A drone's folding propeller blade turns on this bush, which an M5 bolt clamps between two flat aluminium plates. The blade's nylon eye is 6 mm high with a 10 mm bore, and a 1 mm PTFE washer lies on each side of it. The blade must have no end float, yet swing by hand against light friction. In flight it pulls sideways with 2 kN, in rain and fertiliser dust. Make 2,400 a year.

Length is the dimension that matters. Eye and washers stack up to 8.0 mm, so the bush is 7.9 mm long: the bolt squeezes the stack by 0.1 mm and then stops on metal. A longer bush would leave float, and a much shorter one would lock the blade.

The outside is 9.92 mm, a running clearance of 0.08 mm. The blade's pull presses on the nylon with 2,000 / (9.92 × 6) = 34 MPa. The 5.1 mm bore passes the bolt closely and leaves a ring of 57 mm², which a 4 kN bolt force loads to 70 MPa. At the chamfered end the ring is 48 mm², and bush and plate press on each other there with 84 MPa.

The bush is made of 316L stainless. 303 turns more freely, but its sulphur lets it pit in wet chloride fertiliser such as potash, and a pitted bush would wear the eye. The piece is turned and drilled, parted off long, and faced to length against a stop. A 0.3 mm chamfer at one end leads it into the eye.

The part in FreeCAD (millimetres):

```python
"""Blade bush. The bolt clamps it between the two aluminium plates; the blade turns on it."""

import FreeCAD as App
import Part
from FreeCAD import Vector

EYE_H = 6
EYE_BORE = 10
BUSH_BORE = 5.1
FRICTION_T, EYE_NIP = 1, 0.1  # the bolt clamps the eye flat between two solid PTFE washers, by as much as the bush is short
BUSH_D, BUSH_LONG = EYE_BORE - 0.08, EYE_H + 2 * FRICTION_T - EYE_NIP


def ring(bore_d, outside, high):
    return Part.makeCylinder(outside / 2, high).cut(Part.makeCylinder(bore_d / 2, high))


part = ring(BUSH_BORE, BUSH_D, BUSH_LONG)
top_outer = [e for e in part.Edges if e.CenterOfMass.z > BUSH_LONG - 0.01 and e.Curve.Radius > BUSH_BORE / 2 + 0.01]
part = part.makeChamfer(0.3, top_outer)

result = part
Part.show(result)
```
